At each end of a press brake's table, a hand-turned M16 x 2 spindle pushes the die rail into line. Design the part that holds this spindle on the table's front face. Taking the table's top edge as datum, the spindle's axis is 10 mm above it, square to the front face, and an M16 tapped hole 32 deep lies 50 mm below it, straight under the axis. The spindle pushes back with up to 7 kN. When it is withdrawn, a stop on it meets this part's rear face, which must be flush with the table's front. That makes 40 a year.

Forty simple blocks a year suit sawn flat bar with two holes. I choose C45, because the spindle's thread is cut straight into it and is turned under load.

The block is 50 wide, 30 thick and 108 high. The M16 thread runs through the full 30 mm, and one M16 screw, 60 mm lower, holds the block to the table. The 7 kN push tries to tip it about its lower edge. That edge is 28 mm below the screw, so the screw sees 7 × 88 / 28 = 22 kN, far below its preload. Bending is worst at the screw's hole: 7,000 × 60 / (32.5 × 30² / 6) = 86 N/mm². The rear face is flat, so it lies on the table and also serves as the spindle's stop.

The part in build123d (millimetres):

```python
"""Adjuster bracket. The origin lies on the spindle's axis, in the rear face, 10 above the table's top edge; z is up.
TABLE_HOLE_Z and ADJUSTER_Z are the heights of the table's tapped hole and of the spindle's axis above the floor."""

from functools import cache
from build123d import *

UP = (0, 0, 1)
FRONT = (0, -1, 0)
CUT = Mode.SUBTRACT


def span(size, middle=0):
    """The two ends of a size about its middle."""
    return middle - size / 2, middle + size / 2


CLEARANCE = {3: 3.4, 4: 4.5, 5: 5.5, 6: 6.6, 8: 9, 10: 11, 12: 13.5, 16: 17.5, 20: 22, 24: 26, 30: 33, 36: 39}
COUNTERBORE = {5: 10, 6: 11, 8: 15, 10: 18, 12: 20, 16: 26, 20: 33, 36: 58}
TABLE_HOLE_Z = 790
ADJUSTER_Z = 850
ADJUSTER_T = 30


def at(point, way=UP):
    """A place whose z axis points along way."""
    return Location(Plane(origin=point, z_dir=way))


def block(xs, ys, zs, mode=Mode.ADD):
    """A box between two x, two y and two z."""
    with Locations((min(xs), min(ys), min(zs))):
        Box(*(abs(b - a) for a, b in (xs, ys, zs)), align=Align.MIN, mode=mode)


def boss(points, way, diameter, length, mode=Mode.ADD):
    """Cylinders that start at the points and run along way."""
    with Locations(*[at(point, way) for point in points]):
        Cylinder(diameter / 2, length, align=(Align.CENTER, Align.CENTER, Align.MIN), mode=mode)


def drill(points, way, diameter, depth):
    """Holes; tapped ones are drawn at their major diameter."""
    boss(points, way, diameter, depth, CUT)


def screw_holes(points, way, thread, depth, sunk=0):
    """Clearance holes, counterbored if the head is sunk."""
    drill(points, way, CLEARANCE[thread], depth)
    if sunk:
        drill(points, way, COUNTERBORE[thread], sunk)


@cache
def make_adjuster_bracket():
    with BuildPart() as bracket:
        block(span(50), (-ADJUSTER_T, 0), (-88, 20))
        drill([(0, 0, 0)], FRONT, 16, ADJUSTER_T)
        screw_holes([(0, 0, TABLE_HOLE_Z - ADJUSTER_Z)], FRONT, 16, ADJUSTER_T)
    return bracket.part


result = make_adjuster_bracket()
```
